The wheel end of a robot's swing arm. Datum: the axle in the arm's middle plane; x runs along the arm to its pivot, y up from it.

- Arm tube: 50 high, 40 wide, 2 mm wall; it ends at x = 58 and is joined permanently.
- Bearing housing: a 50 mm spigot through the part along the axle. Its collar seats 20 mm inboard and has six M5 threads on a 66 mm circle, the first on the x axis.
- Spring strut: an eye 21 across and 12 wide over its ball, on an M8 bolt at x = -52.4, y = 52.9. The strut leans toward the pivot, 21 to 35 degrees above x. Its 44 mm spring seat begins 17 mm from the eye's centre.
- The tyre is 55 mm outboard; stay within 60 mm below the axle.
- Wheel load 172 N, 140 mm outboard, doubled on jolts; strut 303 N at full travel, up to 630 N on its buffer.
- 40 a year.

Forty a year don't pay for a casting pattern, so I mill it from 6061-T6, which welds to the arm tube. It is 40 mm thick, like the tube, and its inboard face then lands on the housing's collar.

A 38 mm radius round the axle leaves about 2 mm outside the 5.5 mm screw holes. A spigot 45.5 x 35.5 mm and 10 mm long enters the tube with 0.5 mm play and aligns it for welding. A 30 mm hollow, bored in through it, saves weight.

The strut's lug is a fork: a 12 mm slot between two 14 mm cheeks puts the bolt in double shear, and it presses on them with only 630 / (2 × 14 × 8) = 2.8 MPa. The slot's floor is 12.5 mm below the bolt, 2 mm clear of the eye. The lug's flank toward the pivot falls at 75 degrees, to leave room for the spring seat when the strut lies lowest.

The 50 mm seat is bored after welding, so that distortion can't tilt the axle.

CAD program (CadQuery, mm):

```python
"""Knuckle."""

from math import acos, asin, atan2, cos, degrees, hypot, radians, sin
import cadquery as cq

AXLE_Y = 420
TYRE_D = 320
AXLE_Z = TYRE_D / 2
ARM_SLOPE = 19
CLEAR = {3: 3.4, 4: 4.5, 5: 5.5, 6: 6.6, 8: 9}   # clearance holes
ARM_W, ARM_H, ARM_WALL = 40, 50, 2
HUB_NECK = 58
SPIGOT_L = 10
SPIGOT_PLAY = 0.5
SPIGOT_LEAD = 1
HOLLOW_D, HOLLOW_L = 30, 28                      # lightens the knuckle
HUB_R, LUG_R, LUG_FLANK, BLEND_R, CLEVIS_DEPTH = 38, 11, -75, 7, 12.5
STRUT_Y, STRUT_Z, STRUT_L, STRUT_LEAN = 405, 294, 130, 39
EYE_GAP = 12
SLEEVE_BORE = 8.2
FOOT_Y = STRUT_Y + STRUT_L * sin(radians(STRUT_LEAN))
FOOT_Z = STRUT_Z - STRUT_L * cos(radians(STRUT_LEAN))


def polar(radius, angle, at=(0, 0)):
    return (at[0] + radius * cos(radians(angle)), at[1] + radius * sin(radians(angle)))


LUG_DIST = hypot(AXLE_Y - FOOT_Y, FOOT_Z - AXLE_Z)
LUG_ANGLE = degrees(atan2(FOOT_Z - AXLE_Z, AXLE_Y - FOOT_Y)) - ARM_SLOPE
LUG = polar(LUG_DIST, LUG_ANGLE)                 # the lower eye on the knuckle
TIE_PCD = 66
HOUSING_D = 50


def circle(diameter, count, start=0, at=(0, 0)):
    return [polar(diameter / 2, start + 360 * k / count, at) for k in range(count)]


HOUSING_HOLES = circle(TIE_PCD, 6)
SPIGOT_W, SPIGOT_H = ARM_W - 2 * ARM_WALL - SPIGOT_PLAY, ARM_H - 2 * ARM_WALL - SPIGOT_PLAY

# directions from the hub and lug centres to the ends of their arcs
neck = degrees(asin(ARM_H / 2 / HUB_R))
top = LUG_FLANK + 90                             # leaves room for the spring seat at full bump
root = top + degrees(acos((LUG_DIST * cos(radians(LUG_ANGLE - top)) + LUG_R) / HUB_R))
below = LUG_ANGLE + degrees(acos((HUB_R - LUG_R) / LUG_DIST))

knuckle = (
    cq.Workplane("XY")
    .moveTo(HUB_NECK, -ARM_H / 2)
    .lineTo(HUB_NECK, ARM_H / 2)
    .lineTo(*polar(HUB_R, neck))
    .threePointArc(polar(HUB_R, (neck + root) / 2), polar(HUB_R, root))
    .lineTo(*polar(LUG_R, top, LUG))
    .threePointArc(polar(LUG_R, (top + below) / 2, LUG), polar(LUG_R, below, LUG))
    .lineTo(*polar(HUB_R, below))
    .threePointArc(polar(HUB_R, (below + 360 - neck) / 2), polar(HUB_R, -neck))
    .close()
    .extrude(ARM_W / 2, both=True)
)
knuckle = (
    knuckle.edges("|Z")
    .filter(lambda e: abs(hypot(e.Center().x, e.Center().y) - HUB_R) < 0.01 and (e.Center().x > 0 or e.Center().y > 1))
    .fillet(BLEND_R)
)

spigot = cq.Workplane("XY", origin=(HUB_NECK, 0, 0)).box(SPIGOT_L, SPIGOT_H, SPIGOT_W, centered=(False, True, True))
knuckle = knuckle.union(spigot).faces(">X").edges().chamfer(SPIGOT_LEAD)

hollow = cq.Workplane("YZ", origin=(HUB_NECK + SPIGOT_L, 0, 0)).circle(HOLLOW_D / 2).extrude(-HOLLOW_L)
clevis = (
    cq.Workplane("XY", origin=(LUG[0], LUG[1] - CLEVIS_DEPTH, 0))
    .box(3 * LUG_R, 3 * LUG_R, EYE_GAP, centered=(True, False, True))
)
knuckle = knuckle.cut(hollow).cut(clevis)

knuckle = knuckle.faces(">Z").workplane(origin=(0, 0, 0)).hole(HOUSING_D)
knuckle = (
    knuckle.edges("%CIRCLE")
    .filter(lambda e: abs(e.radius() - HOUSING_D / 2) < 0.01)
    .chamfer(0.5)
)
knuckle = knuckle.faces(">Z").workplane(origin=(0, 0, 0)).pushPoints(HOUSING_HOLES).hole(CLEAR[5])
knuckle = knuckle.faces(">Z").workplane(origin=(0, 0, 0)).pushPoints([LUG]).hole(SLEEVE_BORE)

result = knuckle
```
